Floor of a toy robot's drive box. Datum: middle of its lower front edge; x left, y back, z up; mm.
- Frame above: 60 wide, y 1.6–90, 1.5 walls, seam z 7.5; set lengthwise within 0.1 by 9.4 gaps inside, y 30, 60, 75, the first open in front for the bearing.
- 2.2 screws from below: (±5.9, 14), (±17.8, 85.4).
- Drive unit: x ±25.3, y 11.6–45.7, bottom z −1; above z 8.2 its screw bosses reach y 47.2 and its screw heads x ±27.1; 7 mm bearings leave sideways at y 22.5, z 9.
- Sensor board: 49×1.2, front y 7.95, pressed backward. Ahead of it a slider (x 18.3) and beams (x ±2.8, ±8.4) pass down.
- Three AAA cells along x: y 54.2, 65, 75.8; z 7. Contacts 0.3 thick at x ±24. Reversed cells make no contact.
- Main board: underside z 16.8; 2.2×8 screws (−18.5, 59.6), (18.5, 70.4).
- Flush lid, 1.5 thick: 50 wide, y 47.7–82.3, then 28 wide to y 88.8; M3 screws (±10.6, 85.4), hooks x ±5.
- 20,000 yearly.

One piece has to locate the drive, both boards and the cells, so it is an ABS injection moulding with a 1.5 mm floor and 1.2 mm ribs.
- The drive unit hangs below the floor, so a trough drops to z −1 inside. Notches in the edge, open upward, take the bearings as the unit is lowered in.
- The battery bay is a box within the deck, and its roof carries the main board. The board's screws are longer than the space above the roof, so their posts reach down between the cells.
- Lips stand 0.5 mm proud of the plus contacts, with a gap of 5.2 mm, or 16 mm at the two bridges, which also serve the next cell's minus pole. A cell's pip passes between them; its flat end does not. At a bridge it meets the lip on one side and above, 2.6 mm from the cell's axis.
- The sensor board's slots leave their play in front, because the switches press the board back against the rear face.
- Chamfered tabs along the sides enter the frame. The front and middle pairs are drawn 9.3 mm long, to set it closely lengthwise. The bearing notches cut up to 0.7 mm off the front pair's front ends, so that pair bears only at the rear; the middle pair sets the frame both ways.
- The lid's screws run into brass inserts, as the cells are changed often.

CAD program (CadQuery, mm):

```python
"""Bottom deck. Only its edge shows."""

import math
import cadquery as cq

GRID = 15
GROOVE_D, GROOVE_MOUTH, GROOVE_IN = 4, 3, 2.2  # round channel, its mouth, its axis under the face
DRAFT = 0.5
WALL, RIB = 1.5, 1.2
EDGE_R = 0.4
LEAD_IN = 0.35
WIDTH = 4 * GRID
LENGTH = 6 * GRID
DECK = GRID / 2
SEAM_W = 0.3
GROOVE_YS = [DECK * k for k in range(1, 12)]
END_SLOT_Y, END_SLOT_W, END_SLOT_H = 2.1, 1.2, 3
WINDOWS = [(1.8, 3.6), (5.6, 9.4), (11.8, 18.2), (20.6, 24.4), (26.4, 28.2)]  # in the decks' ends, from the centre line
WINDOW_H = 2.5
INNER_X = WIDTH / 2 - WALL
RAIL_X, RAIL_Z = 25.5, 5.3  # thick edge of the bottom deck
EDGE_GROOVE_X = 26.7  # the grooves of the underside end here, at the gear trough and the lid, and are only for looks
END_WALL = 2.4
TAB_YS, TAB_L, TAB_T, TAB_H = (30, 60, 75), 8.8, 1, 1.5  # tabs that set the decks to the frame
REGISTER_L = 9.3  # of the front and middle tabs; the middle ones set the frame lengthwise within 0.1, the front ones bear only at the rear
FIT = 0.1
BELLY_Y, BELLY_Z = 11.4, -1  # inside of the trough under the gears
SCREW_L = 8
SCREW_POINT = 1.76
PILOT_D, CLEAR_D, BOSS_D = 1.8, 2.5, 4.8
TOWER_D, TOWER_BORE = 6.8, 4.6
BOX_SCREWS = [(s * x, y) for x, y in ((5.9, 14), (17.8, 85.4)) for s in (1, -1)]
CELL_PITCH = 10.8
CELL_Z = 7
BAY_MID, BAY_X, BAY_HALF, BAY_Z = 65, 24.25, 16.3, 12.5
CELLS = [(s, (BAY_MID + k * CELL_PITCH, CELL_Z)) for k, s in ((-1, 1), (0, -1), (1, 1))]  # the side of its plus pole, its axis
CRADLE_X, CRADLE_D = 12, 10.6
MARK_X, MARK_L, MARK_W, MARK_DEPTH = 17, 4, 1, 0.3  # plus and minus in the roof
BAY_Y0, BAY_Y1 = BAY_MID - BAY_HALF, BAY_MID + BAY_HALF
LID_GAP, LID_X, LID_TAB_X, LID_END = 0.2, 25, 14, 88.8
HOOK_X, HOOK_W = 5, 4.6
LID_SCREWS = [(x, 85.4) for x in (10.6, -10.6)]
INSERT_D, INSERT_L = 4, 4  # flush with the lid's seat, so that the lid is clamped on brass
PLATE_T, PLATE_H, PLATE_W, PLATE_TAB, PLATE_SLOT = 0.3, 9, 7.6, 1.5, 0.6  # slide-in contacts, and the slots that they stand in
DIMPLE_H = 0.7
PLATE_X = BAY_X - PLATE_T
PLUS_X = PLATE_X - DIMPLE_H
LIP_X, LIP_GAP = PLUS_X - 0.5, 5.2  # the lips stand proud of the dimples: a cell's pip passes between them, its flat end doesn't
BRIDGE_W = PLATE_W + CELL_PITCH
CONTACTS = [(s, BAY_MID + s * k * CELL_PITCH, w) for k, w in ((-1, PLATE_W), (0.5, BRIDGE_W)) for s in (1, -1)]  # side, y, width: plus, minus, two bridges
PLATE_TABS = [(s * (PLATE_X + PLATE_T / 2), y) for s, y, _ in CONTACTS[:2]]
AXLE = (22.5, 9)  # y, z
CASE_Y0 = 11.6
BEARING_D = 7
MAIN_Z = 16.8
MAIN_T = 1.6
MAIN_TOP = MAIN_Z + MAIN_T
BOARD_SCREWS = [(-18.5, BAY_MID - CELL_PITCH / 2), (18.5, BAY_MID + CELL_PITCH / 2)]
BOARD_POSTS = [(-18.5, 78), (18.5, 56)]
SENSOR_Y = 7.95
SENSOR_T = 1.2
SENSOR_X = 24.5
SWITCH_X = 14.5
SWITCH_Z = 11.5
SWITCH_TX = (-5.08, 0, 5.08)
IR_XS = (-8.4, -2.8, 2.8, 8.4)
IR_WINDOW = 4.4
POWER_AT = (18.3, 4.5)
POWER_W = 3.7
SLIDER_L = 2
SLIDER_W = 1.5
SLIDER_TRAVEL = 2


def pads(plans, zs, taper=0, corner=0, twin=False):
    """Rectangles (xs, ys) at the first z, extruded to the second; twin repeats them on the other side of x = 0."""
    rise = zs[1] - zs[0]
    solids = cq.Workplane("XY")
    for xs, ys in plans:
        plan = cq.Sketch().rect(abs(xs[1] - xs[0]), abs(ys[1] - ys[0]))
        if corner:
            plan = plan.vertices().fillet(corner).reset()
        for s in (1, -1)[:1 + twin]:
            plane = cq.Plane((s * sum(xs) / 2, sum(ys) / 2, zs[0]), (1, 0, 0), (0, 0, rise))
            solids.add(cq.Workplane(plane).placeSketch(plan).extrude(abs(rise), taper=taper))
    return solids


def pad(xs, ys, zs, taper=0, corner=0, twin=False):
    return pads([(xs, ys)], zs, taper, corner, twin)


def bosses(points, d, span, taper=0, plane="XY"):
    """Round bosses or holes, d across at the first end of their span along the plane's normal."""
    far = d / 2 - abs(span[1] - span[0]) * math.tan(math.radians(taper))
    boss = (
        cq.Workplane("XZ")
        .polyline([(0, span[0]), (d / 2, span[0]), (far, span[1]), (0, span[1])])
        .close()
        .revolve(360, (0, 0, 0), (0, 1, 0))
        .val()
    )
    return cq.Workplane(plane).pushPoints(points).eachpoint(lambda at: boss.moved(at), True)


def both(half):
    return -half, half


def about(middle, size):
    return middle - size / 2, middle + size / 2


def deck_ends(zs, depth):
    """The row of windows in each end of a deck."""
    return pads([(xs, ys) for xs in WINDOWS for ys in ((-1, depth), (LENGTH - depth, LENGTH + 1))], zs, twin=True)


def end_seams(zs):
    return pads([(about(0, SEAM_W), about(y, 2 * SEAM_W)) for y in (0, LENGTH)], zs)


def edge_grooves(s):
    return (
        cq.Workplane("YZ", origin=(s * EDGE_GROOVE_X, 0, 0))
        .pushPoints([(y, GROOVE_IN) for y in GROOVE_YS])
        .circle(GROOVE_D / 2)
        .extrude(s * DECK)
        .pushPoints([(y, GROOVE_IN / 2) for y in GROOVE_YS])
        .rect(GROOVE_MOUTH, GROOVE_IN)
        .extrude(s * DECK)
        .pushPoints([(y, END_SLOT_H / 2) for y in (END_SLOT_Y, LENGTH - END_SLOT_Y)])
        .rect(END_SLOT_W, END_SLOT_H)
        .extrude(s * DECK)
    )


def tab_holes():
    """In the bay's roof, over the slots of the two end contacts."""
    return pads([(about(x - math.copysign(FIT, x), TAB_T), about(y, PLATE_TAB + 0.6)) for x, y in PLATE_TABS], (CELL_Z + PLATE_H / 2, MAIN_Z))


front, rear, step = BAY_Y0 - RIB, BAY_Y1 + RIB, WALL + RIB
ahead, behind = SENSOR_Y - 2 * FIT, SENSOR_Y + SENSOR_T  # the switches press the sensor board back, so its play lies ahead of it
point = MAIN_TOP - SCREW_L + SCREW_POINT - 0.6
deck = (
    pad(both(WIDTH / 2), (0, LENGTH), (DECK, 0), DRAFT, corner=EDGE_R)
    .union(pad(both(RAIL_X + RIB), (BELLY_Y - RIB, front), (0, BELLY_Z - RIB), 3))
    .cut(pad(both(INNER_X), (END_WALL, LENGTH - END_WALL), (DECK, RAIL_Z), DRAFT))
    .cut(pad(both(RAIL_X), (END_WALL, LENGTH - END_WALL), (DECK, WALL), DRAFT))
    .cut(pad(both(RAIL_X), (BELLY_Y, front - RIB), (DECK, BELLY_Z), DRAFT))
    .cut(deck_ends((DECK, DECK - WINDOW_H), END_WALL + FIT))
)

# battery bay, and the rebate of its lid
deck = (
    deck.union(pad(both(BAY_X + RIB + FIT), (front, rear), (WALL, BAY_Z + RIB), DRAFT))
    .union(pads([(both(RAIL_X), (front - RIB, rear + RIB)), (both(LID_TAB_X + LID_GAP + RIB), (rear, LENGTH - END_WALL))], (WALL, step)))
    .union(bosses(LID_SCREWS, 2 * INSERT_D + 0.2, (WALL, WALL + INSERT_L + 0.5), DRAFT))
    .cut(pad(both(LIP_X), (BAY_Y0, BAY_Y1), (WALL, BAY_Z), DRAFT))
    .union(pad(about(CRADLE_X, RIB), (BAY_Y0 - 0.5, BAY_Y1 + 0.5), (BAY_Z, CELL_Z + 2.5), DRAFT, twin=True))
    .cut(bosses([axis for _, axis in CELLS], CRADLE_D, both(CRADLE_X + RIB), plane="YZ"))
    .cut(pads([(both(LID_X + LID_GAP), (front, rear)), (both(LID_TAB_X + LID_GAP), (rear, LID_END + LID_GAP))], (0, WALL)))
    .cut(pad(about(HOOK_X, HOOK_W + 2 * LID_GAP), (front - RIB, BAY_Y0 + FIT), (WALL, step + 0.3), twin=True))
    .cut(bosses(LID_SCREWS, INSERT_D, (WALL, WALL + INSERT_L + 0.5)))
)

# slots of the contacts, windows in their lips, and the marks of the cells' poles
strokes = [(about(x, MARK_L), about(y, MARK_W)) for _, (y, _) in CELLS for x in both(MARK_X)]
deck = (
    deck.cut(pads([((s * (BAY_X - PLATE_SLOT), s * (BAY_X + FIT)), about(y, w + 3 * FIT)) for s, y, w in CONTACTS], (WALL, CELL_Z + PLATE_H / 2), DRAFT))
    .cut(pads([((s * (LIP_X - 1), s * PLATE_X), about(y, w - PLATE_W + LIP_GAP)) for s, y, w in CONTACTS], (WALL, CELL_Z + LIP_GAP / 2), DRAFT))
    .cut(tab_holes())
    .cut(pads(strokes + [(about(s * MARK_X, MARK_W), about(y, MARK_L)) for s, (y, _) in CELLS], (BAY_Z, BAY_Z + MARK_DEPTH)))
)

# posts of the main board; the screw posts reach down between the cells
deck = (
    deck.union(bosses(BOARD_SCREWS, BOSS_D, (BAY_Z + RIB, MAIN_Z), DRAFT))
    .union(bosses(BOARD_SCREWS, BOSS_D, (BAY_Z, BAY_Z - 3.3), 29.5))
    .cut(bosses(BOARD_SCREWS, PILOT_D, (MAIN_Z, point)))
    .cut(bosses(BOARD_SCREWS, PILOT_D, (point, point - SCREW_POINT), 19))
    .union(bosses(BOARD_POSTS, 2.4, (BAY_Z + RIB, MAIN_Z), DRAFT))
)

# screw towers
deck = (
    deck.union(bosses(BOX_SCREWS[:2], TOWER_D, (BELLY_Z, DECK), DRAFT))
    .union(bosses(BOX_SCREWS[2:], TOWER_D, (WALL, DECK), DRAFT))
    .cut(bosses(BOX_SCREWS, TOWER_BORE + 0.15, (BELLY_Z - RIB, DECK - WALL), DRAFT))
    .cut(bosses(BOX_SCREWS, CLEAR_D, (0, DECK)))
)

# slots of the sensor board, and ribs behind it; slot of the power switch; windows of the line sensor, and screens between them
flare = (DECK - WALL) * math.tan(math.radians(DRAFT))  # the board's slots widen upwards
deck = (
    deck.union(pad((SENSOR_X - 1.5, RAIL_X + FIT), (ahead - RIB, behind + RIB), (WALL, DECK - FIT), DRAFT, twin=True))
    .cut(pad((SENSOR_X - 2 - flare, SENSOR_X + 2 * FIT + flare), (ahead - flare, behind + flare), (DECK, WALL), DRAFT, twin=True))
    .union(pad(about(SWITCH_X + SWITCH_TX[0] / 2, RIB + 0.2), (behind, CASE_Y0 - FIT), (WALL, SWITCH_Z + 2), DRAFT, twin=True))
    .cut(pad(about(POWER_AT[0], SLIDER_L + SLIDER_TRAVEL + 1), about(SENSOR_Y - POWER_W / 2, SLIDER_W + 1), (0, WALL), corner=EDGE_R))
    .cut(pads([(about(x, IR_WINDOW), (SENSOR_Y - IR_WINDOW - FIT, SENSOR_Y)) for x in IR_XS], (0, WALL)))
    .union(pad(about(sum(IR_XS[2:]) / 2, TAB_T), (END_WALL - FIT, ahead), (WALL, DECK - WINDOW_H - FIT), DRAFT, twin=True))
)

# the edge
for outer, top in ((INNER_X + WALL / 2, DECK), (INNER_X - FIT, DECK + TAB_H)):
    tabs = [((INNER_X - FIT - TAB_T, outer), about(y, length)) for y, length in zip(TAB_YS, (REGISTER_L, REGISTER_L, TAB_L))]
    deck = deck.union(pads(tabs, (RAIL_Z, top), DRAFT, twin=True))
low, high = about(DECK + TAB_H, FIT)
deck = deck.edges("|X").edges(cq.selectors.BoxSelector((-WIDTH, 0, low), (WIDTH, LENGTH, high))).chamfer(LEAD_IN)  # the tabs' ends
deck = deck.cut(end_seams((0, DECK)))
for s in (1, -1):
    deck = deck.cut(bosses([AXLE], BEARING_D + 2 * FIT, (s * RAIL_X, s * WIDTH), plane="YZ")).cut(edge_grooves(s))

result = deck
```
